- Lifts one corner of a folding toy quadcopter; turns anticlockwise seen from above.
- Datum: rotor axis; z up from the top of the arm's boss.
- Shaft: 1.97 mm, ends at z 9.5. A flat 0.7 mm from the axis, facing +y, covers its top 3.5 mm. A 1.25 mm cross hole runs along y at z 4.0 for a 1.2 mm screw.
- Cap: rounded hexagon, 14 mm over its flats, 1 mm wall, lower edge at z 12; its 1.2 mm screw enters from +y at z 13.8.
- Duty: 0.33 N at 5,700 rpm in hover; up to 0.59 N at full throttle; torque up to 6.5 mN m.
- The next rotor is 160 mm away: disc 145 mm at most. Folded, blades of neighbouring rotors lie side by side at one height.
- It will hit walls and furniture.
- 200,000 a year.

Hover power falls as the disc grows, so the propeller is 130 mm across, which leaves 30 mm to an equal neighbour. Two blades, not three, let it lie beside the next one when folded.

Polypropylene bends on a wall where a stiffer plastic may snap. The blades thin from 1.3 mm at the root to 0.85 mm at the tip. Their chord is 15.6 mm at 21 mm radius and 9.8 mm at the tip, and their angle falls from 18° to 8° over that length, as the blade's speed rises.

The bore has a flat to match the shaft's, so the cross hole lines up by itself. Both screw pilots open toward +y, and one slide in the mould draws them. The cap's screw would unbalance the rotor, so the hub's wall opposite is 3.1 mm thick where the rest is 1 mm.

The model, in CadQuery:

```python
"""Propeller CCW, drawn about the rotor axis. The top of the arm's boss, the brief's z 0, lies at z = 37 here."""

import math
import cadquery as cq

WALL = 1.0
RIB_DRAFT = 0.6
PILOT = 0.8  # pilot hole of a self-tapping screw, as a share of its thread
HUB_SCREW = 1.2
BUSH_BORE = 2
RUNNING_FIT = 0.03  # ground off the shaft, whose two bushes sit in different mouldings
SHAFT_D = BUSH_BORE - RUNNING_FIT
SHAFT_Z = 23.5
SHAFT_L = 23
SHAFT_FLAT, SHAFT_FLAT_L = 0.7, 3.5  # clocks the propeller, so that its screw finds the cross hole
PROP_R, TIP_R = 65, 2.6
BLADE = [(4, 9.6, 48.1, 45.0, 1.3, 0.04), (9, 11.2, 48.4, 44.7, 1.3, 0.04), (14, 14, 48.8, 44.2, 1.2, 0.04), (21, 15.6, 49, 44, 1.1, 0.045),
         (30, 14.9, 48.8, 44.5, 1, 0.055), (42, 13.4, 48.4, 45.2, 0.95, 0.07), (54, 11.6, 48, 45.8, 0.9, 0.08), (PROP_R, 9.8, 47.7, 46.3, 0.85, 0.08)]
EDGE = 0.55  # thickness of the blades' edges
HUB_AF, HUB_CORNER, HUB_Z, HUB_TOP, SPIGOT_TOP = 14, 4, 44, 49, 52
STEM_D, STEM_Z, STEM_SCREW_Z, CAP_SCREW_Z = 5.4, 37.6, 41, 50.8
COUNTERWEIGHT = 2.1  # the hub's wall is so much thicker opposite the cap's screw


def sin(a):
    return math.sin(math.radians(a))


def cos(a):
    return math.cos(math.radians(a))


def tan(a):
    return math.tan(math.radians(a))


def about(middle, width):
    return middle - width / 2, middle + width / 2


def rib(xs, ys, root, tip):
    """A drafted rib, of the given size at its tip."""
    width, length = abs(xs[1] - xs[0]), abs(ys[1] - ys[0])
    grow = 2 * abs(tip - root) * tan(RIB_DRAFT)
    return (
        cq.Workplane("XY", origin=(sum(xs) / 2, sum(ys) / 2, root))
        .rect(width + grow, length + grow)
        .workplane(offset=tip - root)
        .rect(width, length)
        .loft(ruled=True)
    )


def hub_section(z, af):
    corners = [(af / 2 / cos(30) * cos(a), af / 2 / cos(30) * sin(a)) for a in (0, 60, 120, 180, 240, 300, 0)]
    section = cq.Sketch().polygon(corners).vertices().fillet(HUB_CORNER * af / HUB_AF)
    return section.moved(cq.Location(cq.Vector(0, 0, z)))


def hub_body(levels):
    """The rounded hexagon of hub and cap, through levels of (z, size across the flats)."""
    return cq.Workplane("XY").placeSketch(*[hub_section(z, af) for z, af in levels]).loft(ruled=True)


def blade_section(row, reach, lift):
    """Three points across a blade's section: reach is a share of the half chord, lift of the half thickness."""
    r, chord, lead, trail, thick, camber = row
    height = lambda u: (lead + trail) / 2 + u * (lead - trail) / 2 + (1 - u * u) * (camber * chord + lift * (thick - EDGE) / 2) + lift * EDGE / 2
    return [(u * chord / 2, height(u)) for u in (-reach, 0, reach)]


HUB_WAIST = (HUB_Z + HUB_TOP) / 2
BLADE_ROWS = BLADE + [(PROP_R + 12, *BLADE[-1][1:])]


def blade_plan():
    """The blade's outline from above, with its tip's corners rounded."""
    side = cq.Edge.makeSpline([cq.Vector(r, chord / 2, 0) for r, chord, *_ in BLADE])

    def tip_centre(u):
        """The centre of a circle of the tip's radius that touches the side at u from within."""
        along = side.tangentAt(u, mode="parameter")
        return side.positionAt(u, mode="parameter") + cq.Vector(along.y, -along.x, 0) * TIP_R

    # The tip's arc starts where that circle also touches the blade's end
    start, low, high = side.paramAt(0), side.paramAt(0.5), side.paramAt(1)
    for _ in range(60):
        middle = (low + high) / 2
        if tip_centre(middle).x < PROP_R - TIP_R:
            low = middle
        else:
            high = middle
    centre = tip_centre(low)
    touch = side.positionAt(low, mode="parameter")
    end = cq.Vector(PROP_R, centre.y, 0)
    halfway = centre + ((touch - centre) + (end - centre)).normalized() * TIP_R

    half = [side.trim(start, low), cq.Edge.makeThreePointArc(touch, halfway, end)]
    root_r, root_chord = BLADE[0][:2]
    return cq.Wire.assembleEdges(
        [
            *half,
            cq.Edge.makeLine(end, cq.Vector(end.x, -end.y, 0)),
            *[edge.mirror("XZ") for edge in reversed(half)],
            cq.Edge.makeLine(cq.Vector(root_r, -root_chord / 2, 0), cq.Vector(root_r, root_chord / 2, 0)),
        ]
    )


def make_blade():
    sections = []
    for row in BLADE_ROWS:
        under, over = blade_section(row, 1.15, -1), blade_section(row, 1.15, 1)
        sections.append(
            cq.Workplane("YZ", origin=(row[0], 0, 0))
            .moveTo(*under[0])
            .threePointArc(under[1], under[2])
            .lineTo(*over[2])
            .threePointArc(over[1], over[0])
            .close()
            .val()
        )
    outline = cq.Workplane("XY").newObject([blade_plan()]).toPending().extrude(12).translate((0, 0, HUB_Z - 3))
    return cq.Workplane(obj=cq.Solid.makeLoft(sections)).intersect(outline)


def shaft_bore():
    """The blind bore for the shaft, with its flat and the chamfer at its mouth."""
    top, play, size = SHAFT_Z + SHAFT_L, 0.02, 0.3
    flat = cq.Workplane("XY", origin=(0, SHAFT_FLAT + play, top - SHAFT_FLAT_L + 5 * play)).box(
        SHAFT_D + 1, SHAFT_D, SHAFT_FLAT_L + 1, centered=(True, False, False)
    )
    lead_in = (
        cq.Workplane("XZ")
        .polyline([(0, STEM_Z - 0.01), (SHAFT_D / 2 + size, STEM_Z - 0.01), (SHAFT_D / 2 - 0.1, STEM_Z + size + 0.1), (0, STEM_Z + size + 0.1)])
        .close()
        .revolve(360, (0, 0), (0, 1))
    )
    bore = cq.Workplane("XY", origin=(0, 0, STEM_Z)).circle((SHAFT_D + 0.05) / 2).extrude(top - STEM_Z)
    return bore.cut(flat).union(lead_in)


def propeller_pilot(start, z, out=HUB_AF / 2):
    return cq.Workplane("XZ", origin=(0, out, z)).circle(PILOT * HUB_SCREW / 2).extrude(out - start)


def make_propeller_ccw():
    blade = make_blade()
    spigot = HUB_AF - 2 * WALL - 0.15
    propeller = hub_body([(HUB_Z, HUB_AF), (HUB_WAIST, HUB_AF + 0.08), (HUB_TOP, HUB_AF)])
    propeller = propeller.union(blade).union(blade.rotate((0, 0, 0), (0, 0, 1), 180))

    hollow = hub_body([(HUB_Z - 1, HUB_AF - 2 * WALL), (HUB_TOP - WALL, HUB_AF - 2 * WALL - 0.2)])
    hollow = hollow.cut(rib(about(0, HUB_AF), (-HUB_AF, WALL + COUNTERWEIGHT - HUB_AF / 2), HUB_TOP, HUB_Z - 2))
    propeller = propeller.cut(hollow)

    stem_l = HUB_TOP - WALL - STEM_Z
    stem = cq.Solid.makeCone(STEM_D / 2, STEM_D / 2 + stem_l * tan(RIB_DRAFT), stem_l, cq.Vector(0, 0, STEM_Z))
    propeller = propeller.union(cq.Workplane(obj=stem))

    # The cap's spigot, with the boss of its screw and a twin that balances it
    ring = hub_body([(HUB_TOP, spigot), (SPIGOT_TOP, spigot - 0.15)]).cut(
        hub_body([(HUB_TOP, spigot - 2 * WALL), (SPIGOT_TOP, spigot - 2 * WALL + 0.15)])
    )
    propeller = propeller.union(ring)
    for s in (1, -1):
        propeller = propeller.union(rib(about(0, 2.8), (s * 2, s * (spigot / 2 - 0.5)), HUB_TOP, SPIGOT_TOP))

    return (
        propeller.cut(shaft_bore())
        .cut(propeller_pilot(-STEM_D / 2 - 0.2, STEM_SCREW_Z))
        .cut(propeller_pilot(1.9, CAP_SCREW_Z))
    )


result = make_propeller_ccw()
```
